Job: close one end of a high-purity gas header and hold that end to the side wall of its chamber. The header feeds four lines with up to 10 bar of nitrogen, argon, silane or ammonia, and gas must not stand in unswept corners.

Lengths run outward from the axis of the last line. The header's last tee has a socket of 12.8 mm bore with its floor at 9 mm and its mouth at 14.5 mm. The chamber wall's inner face is at 70 mm. A flange on the wall has a 12.8 mm recess, open toward the header from 63 to 67 mm, and a 1 mm shim lies on its floor. An M6 screw comes through wall, flange and shim, and reaches 10 mm beyond the shim.

The shim is picked at assembly, so the header isn't strained. Helium leakage at the tee: below 1 × 10⁻⁹ mbar·L/s. Each cabinet has two such ends, which makes 600 a year.

Two jobs fall on one axis, a gas-tight plug and a stay, so a single solid bar does both. A tube closed at the wall would hold the header just as well, but it would leave a dead leg some 50 mm long that purging hardly reaches. Here solid metal starts 17.5 mm from the last line's axis.

A bar set in the tee's socket and welded at the mouth leaves an unswept corner: gas creeps into the 0.05 mm gap between bar and socket and stands there, up to 5.5 mm deep, behind the weld. So the joint is a butt weld with full penetration. The tee's designer is asked to keep the 10.2 mm bore out to 14.5 mm at this end, in place of the socket, and to turn the tee to 12.7 mm outside over its last 5 mm; the bar suits only a tee so changed. It starts at the tee's end, with a 10.2 mm recess 3 mm deep in its face, so that two walls of 1.25 mm meet, and no collar stands in the torch's way. The gas stops at 17.5 mm, in an open pocket less than two bores long, which purging reaches.

The part is turned from 316L, since its inner face is wetted, and electropolished. It is 51.5 mm long, from the tee's end to the shim. At 10 bar the gas pushes on it with 82 mm² × 1 N/mm² = 82 N.

The outer end, also 12.7 mm, sits 3 mm deep in the flange's recess, which carries it sideways while the screw draws it tight. Its M6 thread is 13 mm deep for a screw that enters 10 mm, so the screw can't bottom before it clamps. About 33 mm of solid metal remains between that hole and the gas.

CAD program (CadQuery, mm):

```python
"""Header end. Solid behind a short recess, so that the header has no long dead leg; it stays the header on the chamber's wall.

z runs outward from the butt weld at the tee's end, which lies 14.5 mm from the last line's axis.
"""

import cadquery as cq

STICK_PITCH = 90
STICK_XS = [(k - 1.5) * STICK_PITCH for k in range(4)]
LINER_W = 410
HEADER_D = 12.7
TEE_L = 29
TEE_BORE = 10.2
WELD_RECESS = 3
WALL_FLANGE_T = 3
HEADER_SHIM = 1
HEADER_END_L, HEADER_END_TAP = LINER_W / 2 - WALL_FLANGE_T - HEADER_SHIM - STICK_XS[-1] - TEE_L / 2, 13
COARSE = {2: 0.4, 3: 0.5, 4: 0.7, 5: 0.8, 6: 1, 8: 1.25}
DRILL_POINT = 0.18  # of a 140 degree drill, in diameters


def tapped(d, depth, pitch=None):
    """A blind tapped hole down from z = 0, with its core drilling and point."""
    pitch = pitch or COARSE[d]
    core, drilled = d - pitch, depth + 2 * pitch
    point = drilled + DRILL_POINT * core
    return (
        cq.Workplane("XZ")
        .polyline([
            (0, 0),
            (d / 2, 0),
            (d / 2, -depth),
            (core / 2, -depth),
            (core / 2, -drilled),
            (0.1 / 2, -point),
            (0, -point),
        ])
        .close()
        .revolve(360, (0, 0, 0), (0, 1, 0))
    )


recess = cq.Workplane("XY").circle(TEE_BORE / 2).extrude(WELD_RECESS)  # leaves the tee's wall, for a butt weld with full penetration

end = (
    cq.Workplane("XY")
    .circle(HEADER_D / 2)
    .extrude(HEADER_END_L)
    .cut(recess)
    .cut(tapped(6, HEADER_END_TAP).translate((0, 0, HEADER_END_L)))
)

result = end
```
